The short-circuit trip of a breaker is a small electromagnet, and this part closes its magnetic circuit around the coil. Its neighbours, in mm, X forward from the rail face, Y up from the lower end:
- Coil: 15.5 turns on an upright axis at X 36, 10.4 outside diameter, Y 25.5 to 42.8. The trip must work at 50 A.
- Plunger: 6 diameter, rising 3 to a fixed core. The core's 6.5 shank is pressed in above the coil.
- Bobbin: 8.2 diameter, pushed in from below.
- Fixed contact: a copper strip 6 wide with its front face at X 29, brazed on above Y 43 and carried by this part.
- Lower terminal bar: front face at X 29, up to Y 29. Touching it would short the coil.
- Moving contact's hub: 7 diameter at (48, 51); keep 5.5 clear.
- Case: seat at Y 24.3, rib at X 43.45, side walls 15.2 apart, with ribs 12.5 apart that guide this part's edges.

Plan for 1,000,000 a year.

Mild steel strip, 1 x 12.4 mm, carries the flux and is cheap to blank and bend in a progressive die. At 50 A the coil gives 775 ampere-turns. Over the 3 mm gap that is roughly 0.32 T, or 9 µWb through the 28 mm² plunger. In the yoke's 12.4 mm² leg it makes about 0.7 T. The 50 A is an r.m.s. value, so the crest of the alternating current brings about 1 T, still well short of saturation. The tightest place is beside the bobbin's hole, where 4.1 mm² carries about half the flux: 1.6 T at the crest. There the steel nears saturation, but only over a few millimetres, which costs the coil few of its ampere-turns.

The strip wraps the coil on three sides, with plates above and below and a leg in front. The upper plate has a 6.4 mm hole, so the 6.5 mm core presses in tight. The lower one has 8.3 mm, so the bobbin slides through after the coil has been welded.

At the back the upper plate turns up into a flange at X 29, where the fixed contact is brazed on. The lower plate stops at X 30.3, 1.3 mm short of the terminal bar. The upper front corner is rounded to 1.8 mm, which keeps 5.5 mm to the moving contact's hub.

The model, in CadQuery:

```python
"""Yoke."""

import cadquery as cq

yoke_path = [(29.5, 46.1), (29.5, 43.6), (42.9, 43.6), (42.9, 24.8), (30.3, 24.8)]
bend_r = 0.8
yoke_t = 1
yoke_w = 12.4
coil_at = (36, 23.5)
bobbin_d = 8.2
bobbin_l = 19.6
core_d = 6.4

(x0, y0), (x1, y1), (x2, y2), (x3, y3), (x4, y4) = yoke_path
h = yoke_t / 2

# corners of the bent strip, inside and outside of each bend
inner = [(x1 + h, y1 + h), (x2 - h, y2 - h), (x3 - h, y3 + h)]
outer = [(x1 - h, y1 - h), (x2 + h, y2 + h), (x3 + h, y3 - h)]

yoke = (
    cq.Workplane("XY")
    .polyline(
        [
            (x0 + h, y0),
            inner[0],
            outer[1],
            outer[2],
            (x4, y4 - h),
            (x4, y4 + h),
            inner[2],
            inner[1],
            outer[0],
            (x0 - h, y0),
        ]
    )
    .close()
    .extrude(yoke_w / 2, both=True)
)
for corners, r in ((inner, bend_r), (outer, bend_r + yoke_t)):
    for x, y in corners:
        yoke = yoke.edges(cq.selectors.NearestToPointSelector((x, y, 0))).fillet(r)

# the pole runs along Y
axis = cq.Workplane("XZ", origin=(coil_at[0], coil_at[1], 0))
core = axis.circle(core_d / 2).extrude(-2 * bobbin_l)
bobbin = axis.circle((bobbin_d + 0.1) / 2).extrude(-bobbin_l / 2)

# origin at the first point of the path
result = yoke.cut(core).cut(bobbin).translate((-x0, -y0, 0))
```
